Warm air leaves a drone's body through three slots on each shoulder. The bare slots look unfinished, and the right-hand set needs a cover that sits in the recess around them.

- Datum: the recess's front inner corner; x outward to the craft's right, y rearward, in the shoulder's plane.
- Recess corners at the surface, in mm: (0, 0), (8.0, 4.4), (11.0, 20.2), (0, 24.2), with radii of 1.5 to 2. It is 2.2 deep and its walls slope by 12°.
- The slots are 1.6 mm wide, centred at y 8.2, 13.0 and 17.8. They start about 2.7 mm outward and are 4.9, 3.1 and 2.7 long.
- The air path must stay open, and the cover should contrast with the grey body.
- It is fitted from outside and stays in for life.
- Outdoors, no load but handling; 100,000 a year.

The cover is a plate 1.2 mm thick on the recess's floor, with three slots to go over those in the shell. They start 2.7 mm outward, as the shell's do: at 2.1 the plate would cover 0.6 mm of each shell slot's outer end, about a sixth of the air path. That still leaves 0.5 mm of rim beside the longest. Four louvres stand across it at a pitch of 4.8 mm, so each slot opens between two of them. They rise to 0.1 mm below the shoulder, taper from 2 mm to 1 and lean mainly on one side. A small fin near the rear inner corner stands 0.8 mm above the surface.

I mould it in black ABS, so the contrast needs no paint, and glue it in. The rim follows the recess's slope with about 0.1 mm of room. On the inner side I leave 0.4 mm more: the gate is there, and its stub would otherwise hold the plate off its seat. The rim's two inner corners lie on the recess's own edges, at (0.4, 0.22) and (0.4, 24.05) from the datum. Moved straight outward, they would swing the front and rear edges out with them, and near those corners the rim's underside would run into the recess's wall, by 0.06 mm in front and 0.03 at the rear. Slots, louvres and fin all point the same way, so the mould needs no slides.

The model, in CadQuery:

```python
"""Right vent grille. z = 0 on the recess's floor; outward is -x, and the brief's datum is at (-19.2, 11.4, 2.2)."""

import math
import cadquery as cq

VENT = [(19.2, 11.4, 1.5), (27.2, 15.8, 1.5), (30.2, 31.6, 2), (19.2, 35.6, 1.5)]
GRILLE_RIM = [(19.6, 11.62, 1.5), *VENT[1:3], (19.6, 35.45, 1.5)]  # room for the gate's stub on the inner side; its corners lie on the recess's edges
VENT_DEEP, GRILLE_T, LOUVRE_Y, LOUVRE_PITCH = 2.2, 1.2, 17.2, 4.8
VENT_FIN, VENT_FIN_AT, VENT_FIN_H = (1.5, 3.4), (21.6, 32.4), 3.0


def outline(corners, inset):
    """A closed wire through anticlockwise corners (x, y, radius), moved inward by inset."""
    wire = cq.Wire.makePolygon([cq.Vector(x, y, 0) for x, y, _ in corners], close=True)
    for x, y, r in corners:
        corner = min(wire.Vertices(), key=lambda v: math.hypot(v.X - x, v.Y - y))
        wire = wire.fillet2D(r, [corner])
    return cq.Workplane("XY").add(wire).toPending().offset2D(-inset)


def vent_slots(z0, z1):
    """Over the shell's slots, which start 2.7 outward from the datum."""
    slots = cq.Workplane("XY")
    for k, w in ((0, 4.9), (1, 3.1), (2, 2.7)):
        slots = slots.add(
            cq.Workplane("XY", origin=(21.9 + w / 2, LOUVRE_Y + (k + 0.5) * LOUVRE_PITCH, z0))
            .placeSketch(cq.Sketch().rect(w, 1.6).vertices().fillet(0.6))
            .extrude(z1 - z0)
        )
    return slots.combine()


def make_left_vent_grille():
    grille = outline(GRILLE_RIM, 0.55).extrude(GRILLE_T, taper=-math.degrees(math.atan(0.2 / GRILLE_T)))
    room = outline(GRILLE_RIM, 0.6).extrude(3)
    for k in range(4):
        y = LOUVRE_Y + k * LOUVRE_PITCH
        louvre = (
            cq.Workplane("YZ", origin=(15, 0, 0))
            .polyline([(y - 1.3, GRILLE_T - 0.2), (y + 0.7, GRILLE_T - 0.2), (y + 0.6, VENT_DEEP - 0.1), (y - 0.4, VENT_DEEP - 0.1)])
            .close()
            .extrude(20)
        )
        grille = grille.union(louvre.intersect(room))
    fin = (
        cq.Workplane("XY", origin=(*VENT_FIN_AT, GRILLE_T - 0.2))
        .placeSketch(cq.Sketch().rect(*VENT_FIN).vertices().fillet(0.5))
        .extrude(VENT_FIN_H - GRILLE_T + 0.2, taper=4)
    )
    return grille.union(fin).cut(vent_slots(-1, 3))


def make_right_vent_grille():
    return make_left_vent_grille().mirror("YZ")


result = make_right_vent_grille()
```
